Each side of our engine carrier's frame needs an outrigger that carries the foot of a lift column. Sizes are from the vehicle's centreline and the floor. The outrigger starts at the outer face of a 20 mm frame leg, 297 mm out; that leg is 110 mm high there, from 25 to 135 mm. It ends at 420 mm, where a separate plate closes it. Above lies the base plate, underside at 135 mm, and on that stands the column, 398 to 418 mm out and 148 mm long fore and aft. There is room for 200 mm fore and aft.

The column brings 9 kN downward and a fore-and-aft moment of 4.3 kNm, which twists the outrigger about its length. Everything is joined permanently. Indoor use, painted frame. We build 120 a year.

The moment acts about the piece's own length, so this is a torsion member, and a closed section is what counts. I take S355 box tube, 160 × 100 × 8 mm, sawn to 123 mm.

Shear from twist is 4.3 kNm / (2 × 152 × 92 × 8 mm³) = 19 MPa. An open channel of the same outline and wall, free to warp, would see about 560 MPa.

The 160 mm width takes the whole 148 mm column foot. The 100 mm height puts the underside at 35 mm, inside the leg's height, so the tube can be welded all round to the leg's face. But its top is flush with the leg's at 135 mm, under the base plate, and leaves no room for a fillet there. A square end would leave the top wall without a weld, and break the closed section at the joint. So the top edge at the leg has a 5 mm bevel at 45°, for a butt weld that is ground flush before the base plate goes on. The twist's 19 MPa × 8 mm = 154 N/mm then puts about 31 MPa on that weld. The 9 kN adds only about 1 kNm of bending at the leg, which is small for this section.

Both ends are closed by welding, so an 8 mm hole in the bottom wall vents the tube. Saw cuts, one drilled hole and that bevel are all the work it needs. The same piece serves both sides, turned so that the bevel is on top at the leg.

CAD program (build123d, mm):

```python
"""Beam end: the outrigger, drawn about its own middle, which lies 358.5 out from the centreline and 85 above the floor.
Here z runs outward along the tube, on either side of the vehicle; x runs fore and aft, and y points up, so the vent at -y is in the bottom wall, and the bevel at -z is at the leg."""

from build123d import *

UP, DOWN, RIGHT, LEFT, FRONT, BACK = (0, 0, 1), (0, 0, -1), (1, 0, 0), (-1, 0, 0), (0, -1, 0), (0, 1, 0)
SIDES = (-1, 1)
GUARD_X = 420
BEAM = (160, 100, 8)
BAR_T = 20
LEG_X = (175, 287)
BEAM_JOINTS = [0, *[x + s * BAR_T / 2 for x in LEG_X for s in SIDES], GUARD_X]
VENT_HOLE = 8
BEVEL = 5  # at 45 degrees, for the butt weld under the base plate


def at(x=0.0, y=0.0, z=0.0, way=UP, turn=0.0):
    """A place whose z points that way; its y points up where z lies level."""
    across = {UP: RIGHT, DOWN: RIGHT, RIGHT: BACK, LEFT: FRONT, FRONT: RIGHT, BACK: LEFT}[way]
    return Location(Plane((x, y, z), across, way)) * Rot(0, 0, turn)


def pad(size, z0, z1, points=((0, 0),), radius=0.0, plane=Plane.XY, mode=Mode.ADD):
    """Rectangular bosses or pockets from z0 to z1."""
    with BuildSketch(plane.offset(z0)) as sketch:
        with Locations(*points):
            RectangleRounded(*size[:2], radius) if radius else Rectangle(*size[:2])
    extrude(sketch.sketch, z1 - z0, dir=plane.z_dir, mode=mode)


def boss(d, z0, z1, points=((0, 0),), plane=Plane.XY, mode=Mode.ADD):
    """Round bosses from z0 to z1."""
    with BuildSketch(plane.offset(z0)) as sketch:
        with Locations(*points):
            Circle(d / 2)
    extrude(sketch.sketch, z1 - z0, dir=plane.z_dir, mode=mode)


def bore(d, z0, z1, points=((0, 0),), plane=Plane.XY):
    boss(d, z0, z1, points, plane, Mode.SUBTRACT)


def window(size, z0, z1, points=((0, 0),), radius=0.0, plane=Plane.XY):
    pad(size, z0, z1, points, radius, plane, Mode.SUBTRACT)


def face(x=0.0, y=0.0, z=0.0, way=UP):
    return Plane(at(x, y, z, way))


def box_tube(w, h, wall, length):
    pad((w, h), -length / 2, length / 2, radius=2 * wall)
    window((w - 2 * wall, h - 2 * wall), -length / 2, length / 2, radius=wall)


BEAM_END_L = BEAM_JOINTS[5] - BEAM_JOINTS[4]
length = BEAM_END_L

with BuildPart() as part:
    box_tube(*BEAM, length)
    bore(VENT_HOLE, -BEAM[1] / 2, -BEAM[1] / 2 + BEAM[2], plane=face(way=BACK))
    # a square bar, turned by 45 degrees about the top edge at the leg, cuts the bevel
    window((BEVEL * 2 ** 0.5, BEVEL * 2 ** 0.5), -BEAM[0] / 2, BEAM[0] / 2, plane=Plane(at(0, BEAM[1] / 2, -length / 2, RIGHT, 45)))

result = part.part
```
